A robotic mower of 8 kg climbs wet, 30% slopes on two driven wheels, and each needs a tyre: 40,000 a year. The wheel is a drum of PP-GF30. Measured inward from the wheel's outer face, the drum runs from 9 to 40 mm, and its radius falls from 86 to 85.6 mm. In front of it a coloured plate of 89.5 mm radius fills the space out to the face; its rim overhangs the drum and may have a gate mark 0.8 mm high on its back. Each wheel bears about 26 N and at most 6 N m. The wheel arch, when pushed in, comes within 106 mm of the axle.

Grip on wet grass decides this part. A smooth tread slides on the film of clippings, so I give it spikes that reach through to the soil: 8.5 mm high, about 6 mm wide at the root and 2 mm at the tip. There are 24 in each of two rows, staggered by half a pitch, so a new spike bites every 13 mm of travel. They reach 101 mm radius, 5 mm clear of the arch.

The tyre is TPE, moulded over the drum. The melt bonds to polypropylene, and 6 N m put only 0.004 MPa of shear on that bond, so it needs no keys. The tread is about 6.5 mm thick over the drum. Toward the outer face it thins to a lip that stands round the coloured plate, and its step lies 0.8 mm behind the plate's back to clear the gate mark.

The mould parts between the two rows, and both taper away from there.

The model, in FreeCAD:

```python
"""Tyre. The axle is z, with 0 at the wheel's outer face; z points outward, so depths into the wheel are negative."""

import FreeCAD as App
import Part
from FreeCAD import Vector

GATE_ROOM = 0.8
WHEEL_R = 101
TREAD_R = 92.5
WHEEL_W = 40
SPIKES = 24
DRUM_R = 86
DRUM_TAPER = 0.4
WEB_Z = -9
RING_R = 89.5


def outline(points, z):
    """A closed polygon at height z."""
    corners = [Vector(x, y, z) for x, y in points]
    return Part.makePolygon(corners + corners[:1])


def polar(shape, count, start=0):
    return [shape.rotated(Vector(0, 0, 0), Vector(0, 0, 1), start + 360 * k / count) for k in range(count)]


def spike(z_end, lean):
    rows = [(-WHEEL_W / 2, 0), (z_end + 2 * lean, 0.2), (z_end, 0.5)]
    wires = []
    for z, k in rows:
        tip = WHEEL_R - 3 * k * (k > 0.3)
        wires.append(outline([(TREAD_R - 1, -3 + k), (tip, -1 + k / 2), (tip, 1 - k / 2), (TREAD_R - 1, 3 - k)], z))
    return Part.makeLoft(wires, True, True)


step = WEB_Z - GATE_ROOM  # it clears the gate mark on the back of the coloured plate's rim
drum = DRUM_R - DRUM_TAPER * GATE_ROOM / (WHEEL_W + WEB_Z)

# The tread is two cones, each turned so that its seam lies under a spike
axis = Vector(0, 0, 1)
outer = Part.makeCone(TREAD_R, TREAD_R - 0.4, WHEEL_W / 2, Vector(0, 0, -WHEEL_W / 2))
outer = outer.rotated(Vector(0, 0, 0), axis, 7)
inner = Part.makeCone(TREAD_R - 0.4, TREAD_R, WHEEL_W / 2, Vector(0, 0, -WHEEL_W))
inner = inner.rotated(Vector(0, 0, 0), axis, 7 + 180 / SPIKES)
spikes = polar(spike(0, -1), SPIKES, 7) + polar(spike(-WHEEL_W, 1), SPIKES, 7 + 180 / SPIKES)
tyre = outer.multiFuse([inner] + spikes).removeSplitter()

# Room for the drum and, in front of the step, for the ring
tyre = tyre.cut(Part.makeCone(DRUM_R - DRUM_TAPER, drum, WHEEL_W + step, Vector(0, 0, -WHEEL_W)))
tyre = tyre.cut(Part.makeCone(RING_R + 0.1, RING_R + 0.3, -step, Vector(0, 0, step)))

result = tyre.removeSplitter()
Part.show(result)
```
